- Upper cheek of a rope drum carried by a quadcopter: keeps the turns on and ties the drum's posts to its bearing.
- Datum: drum axis, and the flange's underside.
- Posts: six, 6 mm in diameter, below, on a 52 mm circle at 60° steps; an M3 screw enters each from above.
- Bearing: 32 mm outside, standing on the top face; its outer ring begins at 30 mm and the inner parts must run free. A 46 mm ring round it is held by three M2 screws from below on a 39 mm circle, midway between posts.
- Rope: 4 mm polyethylene, wound out to radius 50; it may lean on the edge with 3 N.
- Landing: the vehicle comes down on the posts, which push up with 90 N in all; the bearing's outer ring takes it.
- Room: a fixed rope eye starts at radius 64.
- 550 rpm, indoors, as light as possible; 10 a year.

Rope rubs on this part, so it has to be smooth and tough before it is stiff. Natural PA6 sheet, 1.5 mm thick, does that. After routing it is tumbled so that no edge can catch a fibre.

A radius of 56 mm stands 6 mm above the full winding and stays 8 mm from the eye. A full disc is not needed, so a 3.5 mm rim is carried on six spokes that start at the posts, where the flange is held. They taper from 7.5 to 4.5 mm, following the bending. With 3 N at the rim on one spoke alone, the root sees 3 × 24.75 / 2.67 = 28 MPa, which nylon bears, and the rim shares it with the neighbours. In a landing, 90 N passes from the posts to the bearing's edge, 10 mm further in, at about 6 × 90 × 10 / (100 × 1.5²) = 24 MPa.

The 2.5 mm corner radii suit a 3 mm cutter. The 30 mm bore leaves a ledge under the bearing's outer ring only.

The part in CadQuery (millimetres):

```python
"""Upper flange."""

import cadquery as cq

CLEAR = {2: 2.2, 2.5: 2.7, 3: 3.2}  # close clearance holes
POSTS = 6
POST_R = 26
FLANGE_R, RIM_W, SPOKE_W, SPOKE_ROOT_W, SPOKE_BLEND = 56, 3.5, 4.5, 7.5, 2.5
FLANGE_T = 1.5
INNER_RING_R = (22.5, 29.5)
UPPER_FLANGE_BORE = 30
CARRIER_SCREW_R = 19.5


def flange_blank():
    rim = cq.Workplane("XY").circle(FLANGE_R).circle(FLANGE_R - RIM_W).extrude(FLANGE_T)
    blank = cq.Workplane("XY").circle(INNER_RING_R[1]).extrude(FLANGE_T)
    tip = FLANGE_R - RIM_W / 2
    spoke = (
        cq.Workplane("XY")
        .polyline([(POST_R, -SPOKE_ROOT_W / 2), (tip, -SPOKE_W / 2), (tip, SPOKE_W / 2), (POST_R, SPOKE_ROOT_W / 2)])
        .close()
        .extrude(FLANGE_T)
    )
    for i in range(POSTS):
        blank = blank.union(spoke.rotate((0, 0, 0), (0, 0, 1), i * 360 / POSTS))
    blank = blank.union(rim)
    # window corners only, not the seam of the outer rim
    inside = cq.selectors.BoxSelector((-tip, -tip, -1), (tip, tip, FLANGE_T + 1))
    return blank.edges("|Z").edges(inside).fillet(SPOKE_BLEND)


result = (
    flange_blank()
    .faces(">Z")
    .workplane(origin=(0, 0, 0))
    .hole(UPPER_FLANGE_BORE)
    .polarArray(POST_R, 0, 360, POSTS)
    .hole(CLEAR[3])
    .polarArray(CARRIER_SCREW_R, 30, 360, 3)
    .hole(CLEAR[2])
)
```
